An awning's front rail sags, so it comes home up to 20 mm low. Near each end this part must lift it as it closes, and then carry it on the road. It is fixed to the rail and rides on a fixed roller.

Datum: the roller's axis with the rail shut, as (outward, up) in mm.
- Roller: 22 mm in diameter, 24.4 wide. Along the rail, its middle is 31.5 mm from the seat's bolt, toward the awning's middle. The block that carries it begins 44 mm from the bolt on that side, and the ramp must pass beside it.
- The rail moves in along a path that rises at about 22 degrees.
- Rail seat: a flat face that looks back and up, 37 degrees from upright. An M10 bolt stands out of it square, at (65.6, -22.7), and can be slid along the rail.
- Load on the road: 400 N downward from the rail, with shocks included.
- Damp, dirt and salt air.
- Two an awning, 4,000 a year.

The part is a ramp on a foot, the same across its width. I slice it 75 mm wide from an extruded 6061-T6 profile, 6 mm thick, with one 10.5 mm hole, then tumble and anodise it.

The foot lies on the rail's seat, runs up it and folds back toward the roller. The free end rises at 45 degrees for 75 mm, so its tip is 53 mm up and passes over the roller even when the rail comes in low. Pulling the rail in then lifts it.

The ramp ends in a bend of 25 mm radius on its centre line, and there the roller rests, with 0.3 mm of play as drawn. The surface at that point slopes at 25 degrees, slightly steeper than the rail's path, so the gap closes only at the end of travel.

From the fold to the roller is about 74 mm. 400 N there gives 30 Nm. The roller bears on only 18 mm at one edge of the ramp, so I count half the width: on a 37.5 × 6 mm section that is 132 MPa, and 6061-T6 yields at about 240.

CAD program (OpenSCAD, mm):

```openscad
// Gliding angle. x runs outward, y up and z along the rail. The roller's axis is at glide_at, not at the origin.

$fn = 96;
eps = 0.01;

shoulder_at = [70, 88];
pitch = 8;
elbow_roll = 14.5;
elbow_offset = 34;
wrist_pitch = pitch + 2 * elbow_roll;
base_gap = 26;
connector_base = 10;
connector_hole = 10.5;

// The unit vector that falls by this angle from +x.
function heading(slope) = [cos(slope), -sin(slope)];

// Points on an arc, both ends included.
function arc(centre, radius, from, to) =
    let (steps = ceil(abs(to - from) * $fn / 360))
    [for (i = [0 : steps])
        let (a = from + (to - from) * i / steps)
        centre + radius * [cos(a), sin(a)]];

wrist_at = shoulder_at + heading(pitch + elbow_roll) * (2 * elbow_offset);
into_rail = heading(wrist_pitch);
along_foot = heading(wrist_pitch - 90);
seat = wrist_at + into_rail * (base_gap + connector_base);  // at the bolts' slot
glide_at = [96, 63];
glide_d = 22;
glide_play = 0.3;
angle_w = 75;
angle_t = 6;
angle_foot = 15;
angle_bends = [8, 25];
// The roller rests in the bend, where this is a little steeper than the rail's way
ramp_length = 75;
ramp_slope = 45;
rest_slope = 25;

// The wall's centre line
foot = seat - into_rail * (angle_t / 2) - along_foot * angle_foot;
bend = glide_at + heading(rest_slope - 90) * ((glide_d + angle_t) / 2 + glide_play + angle_bends[1]);
knee = bend - [tan(ramp_slope / 2), 1] * angle_bends[1];
heel = foot + along_foot * ((knee.y - foot.y) / cos(wrist_pitch));
heel_bend = heel - [tan((90 + wrist_pitch) / 2), 1] * angle_bends[0];
tip = knee - heading(ramp_slope) * ramp_length;

// From the centre line to the wall's upper side, or on the foot to the side against the rail
half_t = angle_t / 2;
foot_side = into_rail * half_t;
tip_side = heading(ramp_slope - 90) * half_t;

module profile() {
    polygon(concat(
        [foot + foot_side],
        arc(heel_bend, angle_bends[0] + half_t, -wrist_pitch, 90),
        arc(bend, angle_bends[1] - half_t, -90, -90 - ramp_slope),
        [tip + tip_side, tip - tip_side],
        arc(bend, angle_bends[1] + half_t, -90 - ramp_slope, -90),
        arc(heel_bend, angle_bends[0] - half_t, 90, -wrist_pitch),
        [foot - foot_side]
    ));
}

module hole() {
    translate([seat.x, seat.y, 0])
        rotate([0, 90, -wrist_pitch])
            translate([0, 0, -(angle_t + 1)])
                cylinder(d = connector_hole, h = angle_t + 1 + eps);
}

difference() {
    linear_extrude(angle_w, center = true)
        profile();
    hole();
}
```
